This piece closes the upper end of a small screw-driven torch lifter and carries its motor. Measured from the screw's axis, two 8 mm guide rods end in it 15.5 mm in front and behind. The gearmotor, 28 mm across, stands on top, with a 16 mm pilot and four M3 threads, 6 mm deep, on a 22 mm circle. A back plate lies 32 mm behind the axis, with holes for M3 screws 9 mm either side of the middle; sheet covers lie 14 mm to each side, with M3 holes 16 mm in front of the axis, and 25 mm in front. When the torch jams, the rods push with up to 390 N front to back. One per machine, 200 a year, close to a cutting flame.

The motor must stand in line with the screw, and the rods parallel to it. So I mill the pilot hole and both rod seats in one clamping, in a plate of 6061. The plate fills the space between its neighbours: 28 mm wide and 57 mm from front to back.

It is 8 mm thick. That gives the rods seats 5 mm deep with a 3 mm floor that keeps them captive, so they need no fasteners. It also leaves room for M3 threads in the edges. An M3 x 12 screw from below passes the plate and enters the motor by 4 mm, short of its 6.

The two threads in the back edge are 9 mm deep. In a jam they share 390 N, which two M3 screws hold with ease. Each side edge has one thread for a cover. The front corners are rounded by 2 mm, to lie inside the bend of a folded cover. Anodising finishes it.

CAD program (FreeCAD, mm):

```python
"""Lifter top."""

from math import cos, radians, sin
import FreeCAD as App
import Part
from FreeCAD import Vector

PITCH = {2: 0.4, 3: 0.5, 4: 0.7, 5: 0.8, 6: 1, 8: 1.25}
CORE = {2: 1.6, 3: 2.5, 4: 3.3, 5: 4.2, 6: 5, 8: 6.8}
CLEAR = {3: 3.4, 4: 4.5, 5: 5.5, 6: 6.6, 8: 9}
LEAD_IN = 0.5
SLIP = 0.02
LIFT_W = 28
LIFT_FRONT = 25
LIFT_BACK = 32
END_T = 8
ROD_D = 8
ROD_Y = 15.5
ROD_SEAT = 5
GEARMOTOR_PILOT = 16
GEARMOTOR_PCD = 22
LIFT_END_SCREWS = 18
LIFT_END_DEPTH = 9
COVER_SCREW_Y = -16
COVER_DEPTH = 6
UP = Vector(0, 0, 1)
DOWN = Vector(0, 0, -1)
BACK = Vector(0, 1, 0)
BOTH = (-1, 1)


def bore(shape, point, normal, d, depth):
    return shape.cut(Part.makeCylinder(d / 2, depth, point, normal * -1))


def sink(shape, point, normal, d, mouth):
    """A 90 degree countersink or lead-in on a hole of d."""
    return shape.cut(Part.makeCone(mouth / 2, d / 2, (mouth - d) / 2, point, normal * -1))


def seat(shape, point, normal, d, depth):
    shape = bore(shape, point, normal, d, depth)
    return sink(shape, point, normal, d, d + 2 * LEAD_IN)


def tapped(shape, point, normal, m, depth):
    """A blind thread over its tap drill."""
    shape = bore(shape, point, normal, m, depth)
    return bore(shape, point, normal, CORE[m], depth + 2.5 * PITCH[m])


GEARMOTOR_HOLES = [(GEARMOTOR_PCD / 2 * cos(a), GEARMOTOR_PCD / 2 * sin(a)) for a in (radians(45 + 90 * k) for k in range(4))]


def lifter_end(inner, way):
    """End plate with the rods' seats in its face at z = inner."""
    plate = Part.makeBox(LIFT_W, LIFT_FRONT + LIFT_BACK, END_T, Vector(-LIFT_W / 2, -LIFT_FRONT, 0))
    corners = [
        e for e in plate.Edges
        if abs(e.CenterOfMass.y + LIFT_FRONT) < 0.01 and abs(e.CenterOfMass.z - END_T / 2) < 0.01
    ]
    plate = plate.makeFillet(2, corners)
    for s in BOTH:
        plate = seat(plate, Vector(0, s * ROD_Y, inner), way, ROD_D + SLIP, ROD_SEAT)
    for s in BOTH:
        plate = tapped(plate, Vector(s * LIFT_END_SCREWS / 2, LIFT_BACK, END_T / 2), BACK, 3, LIFT_END_DEPTH)
    for s in BOTH:
        plate = tapped(plate, Vector(s * LIFT_W / 2, COVER_SCREW_Y, END_T / 2), Vector(s, 0, 0), 3, COVER_DEPTH)
    return plate


top = lifter_end(0, DOWN)
top = seat(top, Vector(0, 0, END_T), UP, GEARMOTOR_PILOT + 0.1, END_T)
for x, y in GEARMOTOR_HOLES:
    top = bore(top, Vector(x, y, END_T), UP, CLEAR[3], END_T)

result = top.removeSplitter()
Part.show(result)
```
